- Closes the opening round a live terminal in the wall of an RF matching box.
- Datum: the terminal's axis at the wall's inner face; x across, z up.
- Terminal: 12 in diameter where it passes the wall, carrying up to 14 A at 13.56 MHz.
- Wall: grounded aluminium, 1.5 thick. Its opening is 40 wide, runs down to z = -20 with a round end, and is open at the top, where the rim is at z = 35.
- Wall holes for M3 screws: x = ±27, z = 4 and 28.
- Only 5 mm is free behind the wall low down.
- This part is slipped over the terminal, and both are lowered into the box together.
- Warm air, no mechanical load.
- 150 a year.

At 13.56 MHz a poor insulator heats up in the field, so the low loss of PTFE decides the material. A flat plate does the job: sawn from 3 mm strip and drilled, with no tool to pay for.

It measures 66 x 60 mm. That covers the opening with 13 mm to spare on each side and 5 mm below, and it ends level with the rim at the top. The 3 mm thickness stays inside the free 5 mm.

A 13 mm hole slips over the 12 mm terminal with 0.5 mm all round, so the plate locates on its screws and puts no load on the terminal. Four 3.4 mm holes match the wall. They sit 27 mm out, well away from the live metal, while the bare wall's edge keeps its own 14 mm distance from the terminal.

CAD program (OpenSCAD, mm):

```openscad
// Output window. It shuts the wide gap that the box's wall keeps round the live terminal.

$fn = 96;

CLEAR_M3 = 3.4;
MATCH_H = 73;
CAP_Z = 38;
OUTPUT_W = 66;  // PTFE window about the live terminal
OUTPUT_T = 3;
OUTPUT_SPAN = [-25, MATCH_H - CAP_Z];
OUTPUT_HOLE = 13;
OUTPUT_SCREWS = [for (x = [-27, 27], z = [4, 28]) [x, z]];
ORIGIN = [[0, 0]];
eps = 0.01;

module block(x0, x1, y0, y1, z0, z1) {
    translate([x0, y0, z0])
        cube([x1 - x0, y1 - y0, z1 - z0]);
}

// Holes along y, from a to b, at spots in x, z.
module holes(a, b, d, spots = ORIGIN) {
    for (p = spots)
        translate([p[0], b + eps, p[1]])
            rotate([90, 0, 0])
                cylinder(d = d, h = b - a + 2 * eps);
}

difference() {
    block(-OUTPUT_W / 2, OUTPUT_W / 2, 0, OUTPUT_T, OUTPUT_SPAN[0], OUTPUT_SPAN[1]);
    holes(0, OUTPUT_T, OUTPUT_HOLE);
    holes(0, OUTPUT_T, CLEAR_M3, OUTPUT_SCREWS);
}
```
